A robot arm's base joint has a crash stop. A dog on the turning part strikes this block, which slides along a ring-shaped channel and pushes a sacrificial bar ahead of it. Datum: the joint's axis, with the channel's floor at z = 0.
- Channel: radii 57 to 67.8. The turning part's underside passes at z = 12.
- Bars: one on each side, 5 thick, radii 57.5 to 67.5. They start 14° from the block's centre.
- Dog: a tooth 8° wide with radial flanks, z 7.2 to 12, radii 57.5 to 66.8. It must meet the block when their centres are 8° apart, from either side.
- Load: up to 730 N m, which is 11.7 kN at radius 62.5, once per crash, over up to 47° of greased travel.
- 50 a year.

The block has two jobs at two heights, so it is a low foot with a tooth on top. The foot fills the 28° between the bars and is 6 high, so it covers the whole end of a 5 mm bar. The tooth is 8° wide: half of it and half of the dog make the 8° at which they must meet. Its flanks are radial like the dog's and touch flat.

It ends at 11.6, which leaves 0.4 under the turning part and 4.4 of overlap with the dog. The push acts 3.4 above the foot, on a root 8.7 thick and 10 wide: 11,700 × 3.4 / 127 = 313 MPa. 42CrMo4 bears about 750; mild steel would yield. The foot reaches 10° past the tooth each way, so the floor props its leading end against tipping.

Radii of 57.5 and 67.5 leave 0.5 and 0.3 to the walls. It is milled, tumbled and blackened.

The model, in build123d:

```python
"""Stop block."""

import math
from types import SimpleNamespace as Sizes
from build123d import *

BASE_TOP = 165
SWIVEL_Z = BASE_TOP + 1
GEAR_J1 = Sizes(size=32, ratio=50, od=142, ft=10, pcd=126, n=12, m=5, body=114, depth=33.5, out_z=24, proud=3, out_d=96, out_pcd=60, out_n=12, out_m=4, shaft=45, bore=36, in_z=-41.5, in_d=45, in_pcd=40.5, in_n=6, in_m=3)
J1_FACE = SWIVEL_Z + 2
J1_SEAT = J1_FACE - GEAR_J1.out_z
STOP_RADII = (57.5, 67.5)
STOP_RING_T = 6
STOP_PLAY = 0.4
STOP_TOOTH = 8
STOP_FOOT = 28
DOG_GAP = 1.2
Z = Vector(0, 0, 1)
CUT, KEEP = Mode.SUBTRACT, Mode.INTERSECT


def ring(d, n, centre=(0, 0), start=0):
    return [(centre[0] + d / 2 * math.cos(math.radians(start + k * 360 / n)), centre[1] + d / 2 * math.sin(math.radians(start + k * 360 / n))) for k in range(n)]


def outline(points, r=0, holes=()):
    with BuildSketch() as sketch:
        with BuildLine():
            Polyline(*points, close=True)
        make_face()
        if r:
            fillet(sketch.vertices(), r)
        for hole in holes:
            add(hole, mode=CUT)
    return sketch.sketch


def sector(inner, outer, angle):
    """Part of a ring, to both sides of +X."""
    with BuildSketch() as sketch:
        Circle(outer)
        Circle(inner, mode=CUT)
        add(outline([(0, 0), *(ring(4 * outer, 1, start=way * angle / 2)[0] for way in (-1, 1))]), mode=KEEP)
    return sketch.sketch


def along_z(sketch, z0, z1, mode=Mode.ADD):
    extrude(Plane.XY.offset(z0) * sketch, z1 - z0, dir=Z, mode=mode)


STOP_HIGH, DOG_HIGH = (SWIVEL_Z - J1_SEAT - GEAR_J1.ft - less for less in (STOP_PLAY, STOP_RING_T + DOG_GAP))

with BuildPart() as stop_block:
    along_z(sector(*STOP_RADII, STOP_FOOT), 0, STOP_RING_T)
    along_z(sector(*STOP_RADII, STOP_TOOTH), STOP_RING_T, STOP_HIGH)

result = stop_block.part
```
